The chuck is the turntable under a seam welder's removable nest: 30 a year, in dry nitrogen.

Datum: the spindle's axis and top face; x runs to the right, y to the rear.

- Spindle: 50 mm flange, 19.96 mm pilot 4 mm high, four M4 threads on a 36 mm circle at 45° to x.
- Nest: its 1 mm insulating pad rests 14 mm above the datum. It is 118 mm square with 12 mm corner radii and a 50 mm middle hole; no metal may bridge it.
- Two insulating pins, 8 x 18 mm, at x ±45, stand 9 mm proud to locate it.
- Two 12 x 3 mm magnets at y ±32 draw the nest down.
- A Hall switch 1.5 mm below the datum, at x -44, y 27.5, needs a 6 x 3 mm magnet.

The chuck turns in a 162 mm round recess. Rollers press on the work with 98 N, up to 75 mm off the axis.

A round plate that must run true in a recess is best turned, with the off-centre holes drilled afterwards. 6061-T6 keeps it near 0.75 kg (π × 80² × 14 mm³ × 2.7 g/cm³), and it is gold anodised.

The diameter is 160 mm. The pad's rounded corners reach 78.5 mm from the axis, so the disc carries the whole pad and still has 1 mm of room all round.

The 20 mm bore centres on the spindle's pilot. The screw heads are sunk 5 mm and lie 1 mm below the top. With the pad's thickness that leaves 2 mm of air between them and the nest.

The pin holes are 9 mm deep and blind: their floors set how far the 18 mm pins stand up, and 5 mm of metal remains below.

Both holding magnets sit in seats 3 mm deep, flush with the top, so the pad lies flat. The zero magnet is flush with the underside and keeps its 1.5 mm gap to the switch.

The model, in FreeCAD:

```python
"""Chuck."""

import math
import FreeCAD as App
import Part
from FreeCAD import Vector

MAGNET_SEAT = (6.1, 3)
SPINDLE_D = 20
SPINDLE_CIRCLE = 36
CHUCK_D = 160
CHUCK_T = 14
CHUCK_SINK = 5
ZERO_SENSOR = (-44, 27.5)
NEST_PINS = 90
NEST_PIN_D = 8
NEST_PIN_SEAT = 9
HOLD_MAGNET_SEAT = (12.1, 3)
HOLD_MAGNETS = [(0, k * 32) for k in (-1, 1)]
CLEAR = {3: 3.4, 4: 4.5, 5: 5.5, 6: 6.6, 8: 9}
SINK_D = {3: 6, 4: 8, 5: 9.5, 6: 11}
EDGE = 0.8
LEAD_IN = 0.5
Z = Vector(0, 0, 1)


def circle(d, count=4, start=45):
    return [(d / 2 * math.cos(a), d / 2 * math.sin(a)) for a in (math.radians(start + k * 360 / count) for k in range(count))]


def level(places, z):
    return [(x, y, z) for x, y in places]


def drill(places, way, d, deep):
    return [Part.makeCylinder(d / 2, deep, Vector(*p), way) for p in places]


def lead_in(places, way, d, size=LEAD_IN):
    return [Part.makeCone(d / 2 + size, d / 2, size, Vector(*p), way) for p in places]


def bore_through(places, way, d, thick, edge=LEAD_IN):
    far = [Vector(*p) + way * thick for p in places]
    return drill(places, way, d, thick) + lead_in(places, way, d, edge) + lead_in(far, -way, d, edge)


def counterbore(places, way, m, thick, sink):
    return drill(places, way, CLEAR[m], thick) + drill(places, way, SINK_D[m], sink)


chuck = Part.makeCylinder(CHUCK_D / 2, CHUCK_T)
chuck = chuck.makeChamfer(EDGE, [e for e in chuck.Edges if isinstance(e.Curve, Part.Circle)])

cuts = bore_through([(0, 0, 0)], Z, SPINDLE_D, CHUCK_T)
cuts += counterbore(level(circle(SPINDLE_CIRCLE), CHUCK_T), -Z, 4, CHUCK_T, CHUCK_SINK)
cuts += drill([(k * NEST_PINS / 2, 0, CHUCK_T) for k in (-1, 1)], -Z, NEST_PIN_D, NEST_PIN_SEAT)
cuts += drill(level([ZERO_SENSOR], 0), Z, *MAGNET_SEAT)
cuts += drill(level(HOLD_MAGNETS, CHUCK_T), -Z, *HOLD_MAGNET_SEAT)

result = chuck.cut(cuts).removeSplitter()
Part.show(result)
```
